A push control on top of a household robot has to work four small switches, one for each direction in which it is pressed. It shows through a frame whose hole is 29.8 mm square with 4.4 mm corners. Taking the frame's top face as datum, the frame's underside is 3.3 mm down and the switch plungers' tips are 6.7 mm down. The plungers are 3.5 mm across, travel 0.25 mm, and stand 10 mm from the frame's centre, toward the four corners of the square. The control must not fall out when the robot is turned over, nor hold a switch down by itself. A finger presses it with a few newtons; 50,000 a year.

Four separate keys would need four guides, so a single loose plate rocks onto the switches instead. It is moulded in ABS.

The top is 29.5 mm square, which leaves 0.15 mm a side in the frame, and its sides taper slightly upward. A flange 32.2 mm square and 1.1 mm thick lies under the frame and keeps the plate in. There is 0.35 mm of play between them, so that tolerances can't press the plate onto its switches.

Four round posts of 2.6 mm reach down from the 1.6 mm top skin to the plungers, one toward each corner. They are narrower than the plungers, so a slight sideways shift still lands on them. The plate is hollow between the posts, which keeps the wall even there. The posts themselves are solid and 1.6 times as thick as the skin, so as drawn they will leave four sink marks on the face that is touched. Before the mould is made, each post needs a 1 mm core from its tip up to the skin, which leaves it a 0.8 mm wall, half the skin. Posts and hollow are formed along one pull.

CAD program (build123d, mm):

```python
"""Button plate. One key that rocks onto four switches.

z points up. The frame's top face lies at z = 82 and its centre at x = 0, y = 112; the square's corners point along x and y.
"""

from math import radians, tan
from build123d import *

DRAFT = 0.6
SKIN = 2.2
TOP_Z = 82
LID_UNDER = TOP_Z - SKIN
BUTTON_Y, BUTTON, BUTTON_R, GUIDE_W, KEY_PITCH = 112, 33, 6, 1.6, 10
KEY_BOARD_Z = 71
KEY_SWITCH_H = 4.3
KEY_PLAY = 0.35
KEY_SWITCHES = [(KEY_PITCH, 0), (0, KEY_PITCH), (-KEY_PITCH, 0), (0, -KEY_PITCH)]
SUBTRACT = Mode.SUBTRACT


def moved_by(points, at):
    return [(x + at[0], y + at[1]) for x, y in points]


def rect(x0, x1, y0, y1, r=0, grow=0):
    with BuildSketch() as s:
        with Locations(((x0 + x1) / 2, (y0 + y1) / 2)):
            Rectangle(abs(x1 - x0) + 2 * grow, abs(y1 - y0) + 2 * grow)
        if r:
            fillet(s.vertices(), r)
    return s.sketch


def centred(w, h, r=0):
    return rect(-w / 2, w / 2, -h / 2, h / 2, r)


def square(side, r=0):
    return centred(side, side, r)


def drafted(sketch, z0, z1, angle=DRAFT):
    """The sketch at z0, drawn to z1; it narrows on the way by the draft angle."""
    solids = []
    for face in sketch.faces():
        with BuildPart() as feature:
            extrude(face, amount=abs(z1 - z0), dir=(0, 0, 1))
            if angle:
                draft(feature.faces().sort_by(Axis.Z)[1:-1], Plane.XY, angle)
        solids.append(feature.solid() if z1 > z0 else feature.solid().mirror(Plane.XY))
    return Pos(0, 0, z0) * Part(solids)


def pad(sketch, z0, z1, angle=DRAFT, on=Plane.XY, mode=Mode.ADD):
    add(on.location * drafted(sketch, z0, z1, angle), mode=mode)


def pocket(sketch, z0, z1, angle=DRAFT, on=Plane.XY):
    pad(sketch, z0, z1, angle, on, SUBTRACT)


def posts(points, d, z0, z1, angle=DRAFT, on=Plane.XY, mode=Mode.ADD):
    """Round pins of diameter d at z0."""
    h = abs(z1 - z0)
    pin = Solid.make_cone(d / 2, d / 2 - lean(h, angle), h) if angle else Solid.make_cylinder(d / 2, h)
    add([on.location * Pos(x, y, z0) * Rot(0 if z1 > z0 else 180, 0, 0) * pin for x, y in points], mode=mode)


def lean(length, angle=DRAFT):
    return length * tan(radians(angle))


def button_plan(grow):
    return Pos(0, BUTTON_Y) * Rot(0, 0, 45) * square(BUTTON + 2 * grow, BUTTON_R + grow)


flange = LID_UNDER - 1.1 - KEY_PLAY
with BuildPart() as key:
    pad(button_plan(-GUIDE_W - 0.15), flange, TOP_Z)
    pad(button_plan(-0.4), flange - 1.1, flange, 0)
    pocket(button_plan(-GUIDE_W - 1.6), flange - 1.1, TOP_Z - 1.6)
    posts(moved_by(KEY_SWITCHES, (0, BUTTON_Y)), 2.6, TOP_Z - 1.6, KEY_BOARD_Z + KEY_SWITCH_H)

result = key.part
```
